- Needed: 200,000 a year, two per walking toy, one at each end of its crankshaft, half a turn apart.
- It carries a leg round a 4.2 mm radius. A child pushes the leg on and can pull it off again.
- Datum: crankshaft axis; Z from the toy's middle plane.
- Shaft: steel hexagon, 2.5 mm across flats, ending at Z 18.
- Inner thrust face: the motor's sleeve, 8.1 mm across, at Z 11.4.
- Body wall: Z 18 to 19.5, with a round hole of 14.4 to 14.6 mm. The part goes in from inside before the body is closed.
- Leg: ABS, inner face at Z 20, with a 4.25 mm hole 5.8 mm long.
- Pulling a leg off must leave the part in the body.
- Torque from the shaft: 20 mN m, or at most 27 mN m if the leg is jammed (the wound spring's 105 mN m, through gears that step the speed up 3.85 times).

A snap pin that is also a bearing suggests acetal: it bends without cracking and slides on ABS.

- The 4 mm stud is split by a 1.2 mm gap and has two 0.45 mm barbs. Entering the hole, each prong bends 0.33 mm over 6 mm, about 2 % strain. A 55° ramp behind the barbs lets the leg off.
- A jammed leg loads the stud with 27/4.2 = 6.4 N. Across the split, one prong takes it all: at mid-hole 6.4 × 2.7/0.66 = 26 MPa, within acetal's yield of some 65 MPa. A foot forced by hand can load it more, and past some 16 N the prong yields. This is the weak section and must be tested.
- The 13.6 mm disc nearly fills the wall's hole. A 16 mm flange stays behind the wall when the leg is pulled.
- The hexagon seat is 5.9 mm long and 2.46 mm across flats. Turned end for end, the same moulding gives the opposed crank.
- Two openings beside the stud let the core form the undersides of the barbs, so no side core is needed.

The model, in CadQuery:

```python
"""Crank. A disc that stands 0.3 mm proud of the body's flank, with a split snap stud for the leg."""

import math
import cadquery as cq

WALL = 1.5
DRAFT, SHUT_OFF = 1.0, 3.0  # on walls, and where steel closes on steel
GRIP = 0.04
THROW = 4.2  # the feet lift by twice this
FLANK = 19.5  # half width
CRANK_D = 13.6
LEG_IN = FLANK + 0.5
HIP_HUB_T = 5.8
STUD_D, STUD_SPLIT, STUD_NOSE = 4, 1.2, 2  # the crank's split snap stud
STUD_ROOT, STUD_CORE_D, STUD_RELEASE = FLANK + 0.7, 1.7, 55  # the split starts just inside the leg's hole, so the prongs carry the leg; the barbs let go over a ramp at this angle
BARB, BARB_W, SPLIT_FLARE = 0.45, 2.2, 4  # on the stud; the split flares, so that the prongs bend evenly
STUD_CATCH = LEG_IN + HIP_HUB_T + 0.15
STUD_CREST = STUD_CATCH + BARB / math.tan(math.radians(STUD_RELEASE))
CASE_BACK = -11.4
CASE_WALL = 1.3
FLOAT = 0.2
GATE_RELIEF = 0.4
SHAFT_FLATS = 2.5
SHAFT_L = 36
CRANK_HUB_D, CRANK_RIB_L = 5.2, 7.6  # the rib across the hub takes the end thrust
CRANK_T, CRANK_FLANGE_D = 2.8, 16  # the flange lies behind the flank, so a pull on the leg cannot draw the crank off


def lean(length, angle=DRAFT):
    """What a drafted face gains over that length."""
    return length * math.tan(math.radians(angle))


def turned(profile):
    """A body of revolution about Z."""
    return cq.Workplane("XZ").polyline(profile).close().revolve(360, (0, 0, 0), (0, 1, 0))


def post(at, d, start, end, taper=0.8 * DRAFT):
    """A round post along Z that is d across at its end and grows toward its start."""
    height = abs(end - start)
    return cq.Workplane(obj=cq.Solid.makeCone(
        d / 2 + lean(height, taper), d / 2, height,
        cq.Vector(*at, start), cq.Vector(0, 0, end - start),
    ))


def hex_bore(flats, mouth, floor):
    """A press seat for hexagon bar; a lead-in comes before it."""
    lead = 0.5
    corners = 1 / math.cos(math.radians(30))  # width across corners for a width of 1 across flats
    return (
        cq.Workplane("XY", origin=(0, 0, mouth))
        .polygon(6, (flats + 0.25) * corners)
        .workplane(offset=lead)
        .polygon(6, (flats - GRIP) * corners)
        .workplane(offset=floor - mouth - lead)
        .polygon(6, (flats - GRIP) * corners)
        .loft(ruled=True)
    )


def rib(length, thickness, root, tip, taper=0.6 * DRAFT):
    """A drafted wall along X that stands on Z = root and is that thick at Z = tip."""
    grow = 2 * lean(root - tip, taper)
    return (
        cq.Workplane("XY", origin=(0, 0, tip))
        .rect(length, thickness)
        .workplane(offset=root - tip)
        .rect(length + grow, thickness + grow)
        .loft(ruled=True)
    )


def window(at, length, width, stem_d, catch, root):
    """The way along Z by which the core reaches the underside of a catch, on both sides of the stem."""
    grow = 2 * lean(catch - root, SHUT_OFF)
    plane = cq.Workplane("XY", origin=(*at, root))
    blades = plane.slot2D(length + 0.1 + grow, width + 0.1 + grow).extrude(catch - root, taper=SHUT_OFF)
    stem = cq.Workplane("XY", origin=(*at, root - 1)).circle(stem_d / 2).extrude(catch - root + 2)
    return blades.cut(stem)


def barbed_pin(at, d, catch, crest, tip):
    """A pin on the flank with two barbs along X, which have a ramp to go in and one to come out."""
    reach, lead = d / 2 + BARB, 0.4
    barbs = turned([(0, catch), (d / 2, catch), (reach + 0.1, crest + (crest - catch) * 0.1 / BARB), (d / 2 - 0.45, tip), (0, tip)])
    barbs = barbs.intersect(cq.Workplane("XY", origin=(0, 0, catch)).slot2D(2 * reach, BARB_W).extrude(tip - catch))
    pin = turned([(0, FLANK), (d / 2, FLANK), (d / 2, tip - lead), (d / 2 - lead, tip), (0, tip)])
    return barbs.union(pin).translate((*at, 0))


def prong_gap(at, d, width, root, tip):
    """The split between the prongs of a snap pin: round at its root, and wider toward the tip."""
    half = width / 2 + lean(tip + 1 - root, SPLIT_FLARE)
    return (
        cq.Workplane("XZ")
        .polyline([(-half, tip + 1), (-width / 2, root), (width / 2, root), (half, tip + 1)])
        .close()
        .extrude(d / 2 + 0.2, both=True)
        .edges("|Y")
        .edges("<Z")
        .fillet(0.4 * width)
        .translate((*at, 0))
    )


stud, back, tip = (0, -THROW), FLANK - CRANK_T, STUD_CATCH + STUD_NOSE
crank = (
    cq.Workplane("XY", origin=(0, 0, back))
    .circle(CRANK_FLANGE_D / 2)
    .extrude(CRANK_T - WALL - 2 * FLOAT)
    .union(post((0, 0), CRANK_D, back, FLANK + 0.3))
    .union(post((0, 0), CRANK_HUB_D, back, FLOAT + GATE_RELIEF - CASE_BACK, DRAFT))
    .union(rib(CRANK_RIB_L, CASE_WALL, back, FLOAT - CASE_BACK, DRAFT))
    .cut(hex_bore(SHAFT_FLATS, FLOAT - CASE_BACK, SHAFT_L / 2))
    .cut(window(stud, STUD_D + 2, BARB_W, STUD_D, STUD_CREST, back))
    .union(barbed_pin(stud, STUD_D, STUD_CATCH, STUD_CREST, tip))
    .cut(post(stud, STUD_CORE_D, back, STUD_ROOT - WALL, DRAFT))
    .cut(prong_gap(stud, STUD_D, STUD_SPLIT, STUD_ROOT, tip))
)

result = crank
```
